- Carries the knob's turn into a motor switch: 90° clockwise for on, up to 2 N m by hand.
- Datum: its own axis, with z from the mounting panel outwards.
- Cover: roof from z 57 to 59 with an 11.3 mm hole. Two opposite stop pegs below it span 50° each, from radius 6.7 outwards.
- Knob: square socket from z 59.2 to 71, narrowing on the way from 8.75 to 8.5 mm, fixed by a 2.5 mm screw from the side at z 67.5. A 6 mm square door shaft must also enter from the front.
- Rotor: turns on this part in a bore that narrows from 7.45 mm at z 57 to 6.97 mm at z 34.1. Its two opposite dogs are 40° wide, radius 6, just under the roof, on lobes that end at z 54.9. It may lag by 26° when closing, and is driven at once when opening.
- Torsion spring: 1.5 mm wire crosses the axis at z 32.95, with about 0.4 N m.
- Cam: its floor at z 32 pushes outwards with 54 N.
- Yearly need: 20,000.

Stops, dogs, spring and knob all meet on one axis, so I mould them as one piece in PA6-GF30 V0, which also insulates the knob from the contacts.

The drive is 8.6 mm square with a 6.3 mm socket for the door shaft. After draft that leaves walls of 1.03 mm at the tip, and 0.84 mm at its corners, where the outside is rounded and the socket is sharp; at 2 N m the shear there is 2000 / (2 x 7.33² x 0.84) = 22 MPa.

An 11 mm journal runs in the roof, and the flange under it keeps the spindle in. Lugs 40° wide meet the 50° pegs, which leaves 90° of travel. Arms 114° wide sit between the rotor's dogs: 180 − 40 − 114 = 26° of lag.

A 7.2 mm stem reaches back to z 32. Its tip takes the cam's thrust at a small radius, so friction costs little torque. A round-bottomed slot across the tip holds the spring wire. The stem is cored from both ends to avoid a thick section.

The part in CadQuery (millimetres):

```python
"""Spindle."""

import math

import cadquery as cq

WALL = 2
DRAFT = 0.6
RIM_Z = 42.5
FACE_Z = RIM_Z + WALL
BOSS_Z = 59
ROOF_Z = BOSS_Z - WALL
WIND = 26
LOBE_Z = 54.9
DOG = (36, 76)
DOG_R = 6
STOP_LUG = (-4, 36)
STOP_R = 8.6
JOURNAL_D = 11
FLANGE_Z = (LOBE_Z + 0.1, ROOF_Z - 0.05)
STEM_D = 7.2
STEM_Z = 32
DRIVE, DRIVE_Z, SHAFT = 8.6, 70.8, 6.1  # the socket takes a 6 mm square door-handle shaft
KNOB_SCREW_D = 2.5
KNOB_SCREW_Z = 67.5
SNAP_WIRE = 1.5
SNAP_Z = STEM_Z + 0.95


def post(d, z):
    """Drafted round post or hole from z[0] to z[1]; it narrows on the way."""
    return cq.Workplane("XY", origin=(0, 0, z[0])).circle(d / 2).extrude(z[1] - z[0], taper=DRAFT)


def polar(radius, angle):
    """Point at an angle in degrees."""
    return radius * math.cos(math.radians(angle)), radius * math.sin(math.radians(angle))


# arms for the rotor's dogs, lugs for the stops at off and at on
flange = cq.Workplane("XY", origin=(0, 0, FLANGE_Z[0])).moveTo(*polar(STOP_R, STOP_LUG[1]))
for half in (0, 180):
    for radius, start, end in (
        (STEM_D / 2, DOG[0] + half, DOG[1] + WIND + half),
        (DOG_R + 0.4, DOG[1] + WIND + half, STOP_LUG[0] + 180 + half),
        (STOP_R, STOP_LUG[0] + 180 + half, STOP_LUG[1] + 180 + half),
    ):
        flange = flange.lineTo(*polar(radius, start)).threePointArc(
            polar(radius, (start + end) / 2), polar(radius, end)
        )
flange = flange.close().extrude(FLANGE_Z[1] - FLANGE_Z[0])

drive = (
    cq.Workplane("XY", origin=(0, 0, BOSS_Z + 0.2))
    .placeSketch(cq.Sketch().rect(DRIVE, DRIVE).vertices().fillet(1.6))
    .extrude(DRIVE_Z - BOSS_Z - 0.2, taper=DRAFT)
)
socket = (
    cq.Workplane("XY", origin=(0, 0, DRIVE_Z))
    .rect(SHAFT + 0.2, SHAFT + 0.2)
    .extrude(BOSS_Z + WALL - DRIVE_Z, taper=DRAFT)
)
# round-bottomed slot for the snap spring's tang
tang_slot = (
    cq.Workplane("YZ", origin=(0, 0, STEM_Z))
    .slot2D(2 * (SNAP_Z - STEM_Z) + SNAP_WIRE + 0.06, SNAP_WIRE + 0.06, 90)
    .extrude(STEM_D, both=True)
)
knob_screw = (
    cq.Workplane("YZ", origin=(DRIVE, 0, KNOB_SCREW_Z))
    .circle(KNOB_SCREW_D / 2 + 0.05)
    .extrude(-(DRIVE - 1))
)

result = (
    flange
    .union(post(STEM_D, (FLANGE_Z[0], STEM_Z)))  # its tip takes the cam's thrust, with little friction
    .union(post(JOURNAL_D, (FLANGE_Z[1], BOSS_Z + 0.2)))
    .union(drive)
    .cut(socket)
    .cut(post(3.2, (BOSS_Z + WALL, FACE_Z + WALL)))
    .cut(post(2.8, (STEM_Z, FACE_Z)))
    .cut(tang_slot)
    .cut(knob_screw)
)
```
